The closing spring of a circuit breaker stands on a foot and pushes a sliding head. The foot must carry the spring, guide the head and stay upright.

Distances run along the spring's axis from the plane of the foot's two supports:

- Supports: two fixed pins, 11.95 mm across and 17 mm apart, one on each side of the axis and square to it.
- Spring: 34 mm outside, 22 mm inside; its lower end at 14 mm. It pushes with 0.63 kN, and 1.8 kN when charged.
- Head: its rod, 13.95 mm across, slides in the foot with its tip between 49 and 29 mm. Its collar comes down to 95 mm.
- The head is loaded up to 6.5 mm off the axis at full force.
- Before fitting, a shoulder screw 6 x 40 with 9.5 mm of M5 thread holds spring, head and foot together; its shoulder ends at 26 mm.
- Moving arms on both sides leave 36 mm.

We build 3,000 a year.

The off-centre load is what shapes this part. 1.8 kN at 6.5 mm is 11.7 N m, which would tip a foot that stood on one pin. Two pins 17 mm apart resist it: one carries 0.9 kN + 11.7 N m / 17 mm = 1.6 kN. On the 10 mm thick tongue that is only 13 MPa, so soft free-cutting steel will do.

Above the tongue a 35 mm flange seats the spring. A 21 mm guide then runs up inside the coils to 92 mm, 3 mm short of the head's collar at full charge. It keeps the spring from bowing.

The guide is bored 14 mm, down to 26 mm. The head's rod is always at least 42 mm deep in it, which keeps the head square under the same off-centre load, and its tip stays 3 mm off the floor. A 3 mm cross hole near the floor lets air in and out. Below it an M5 thread takes the shoulder screw.

Nearly everything is round about one axis, so it is turned; the tongue is milled afterwards.

The model, in CadQuery:

```python
"""Spring foot."""

import cadquery as cq

SIDES = (-1, 1)
EDGE = 0.3  # chamfer on the ends of turned pieces
PIN_D = 12
FOOT_SEAT = 14
FOOT_GUIDE = 78
FOOT_PIN = 8.5
SPRING_ROD = 14
VENT_D = 3
FOOT_BORE_END = 26
CAGE_THREAD = (5, 9.5)
SPRING_SEAT_D, SPRING_SPIGOT, FOOT_FLATS = 35, 21, (10, -10, 10)

across, *ends = FOOT_FLATS
top = FOOT_SEAT + FOOT_GUIDE

foot = (
    cq.Workplane("XZ")
    .polyline([
        (0, ends[0]),
        (SPRING_SEAT_D / 2 - EDGE, ends[0]),
        (SPRING_SEAT_D / 2, ends[0] + EDGE),
        (SPRING_SEAT_D / 2, FOOT_SEAT),
        (SPRING_SPIGOT / 2, FOOT_SEAT),
        (SPRING_SPIGOT / 2, top - EDGE),
        (SPRING_SPIGOT / 2 - EDGE, top),
        (0, top),
    ])
    .close()
    .revolve(360, (0, 0), (0, 1))
)

flats = (
    cq.Workplane("XY", origin=(0, 0, ends[0]))
    .pushPoints([(s * (across / 2 + 20) / 2, 0) for s in SIDES])
    .rect(20 - across / 2, 40)
    .extrude(ends[1] - ends[0])
)
guide = cq.Workplane("XY", origin=(0, 0, FOOT_BORE_END)).circle(SPRING_ROD / 2).extrude(top - FOOT_BORE_END)
thread = cq.Workplane("XY", origin=(0, 0, FOOT_BORE_END)).circle(CAGE_THREAD[0] / 2).extrude(-CAGE_THREAD[1] - 1.5)
pins = (
    cq.Workplane("YZ")
    .pushPoints([(s * FOOT_PIN, 0) for s in SIDES])
    .circle(PIN_D / 2)
    .extrude(20, both=True)
)
vent = cq.Workplane("YZ").center(0, FOOT_BORE_END + 2).circle(VENT_D / 2).extrude(20)  # vents the guide

result = foot.cut(flats).cut(guide).cut(thread).cut(pins).cut(vent)
```
